There is an empty space high in the nose of our underwater vehicle, one each side, and we want at least 0.6 kg of lift from each.

Measure from the axis of the upper hull, which lies on the centre plane. The floor is the top of a larger foam float: 67 mm above the axis, from 35 to 139 mm off the centre plane, and 267 mm long. Your piece is fixed to it. Inboard, bolt ends reach 34 mm from the centre plane. Overhead, the inside of the skin is curved and never nearer than 156 mm to the axis. In front, 3 mm beyond the end of the floor, the next float rises 20 mm above it.

The space floods, and the vehicle works at 300 m in sea water. Twenty pieces a year.

Lift is all that is asked, so the piece is a plain block of closed-cell foam of 250 kg/m³, rated for 300 m. It is sawn, not routed: a curved top would follow the skin more closely, but the block already gives enough.

It measures 265 × 60 × 54 mm, or 0.86 litres. In sea water it lifts 0.86 × (1.025 − 0.25) = 0.67 kg.

The inboard face stands 35 mm from the centre plane, which clears the bolt ends by 1 mm. The outer face is at 95 mm and the top at 121 mm above the axis. That puts the upper outer edge 154 mm from the axis, so at least 2 mm remains to the skin. The length stays within the floor.

It has no holes, because its whole underside is bonded to the float below.

The part in CadQuery (millimetres):

```python
"""Crown float. The origin is the middle of its underside, 67 mm above the upper hull's axis; X points forward, Y to port and Z up."""

import cadquery as cq

GAP, PLATE_T = 40, 6
PLATE_Y = GAP / 2 + PLATE_T
FLOAT_Y = PLATE_Y + 9
# from and to in x, y and z on the vehicle, where the upper hull's axis lies at y = 0, z = 1525
spans = (977, 1242), (FLOAT_Y, 95), (1592, 1646)

w, h, length = (high - low for low, high in spans)

result = cq.Workplane("XY").box(w, h, length, centered=(True, True, False))
```
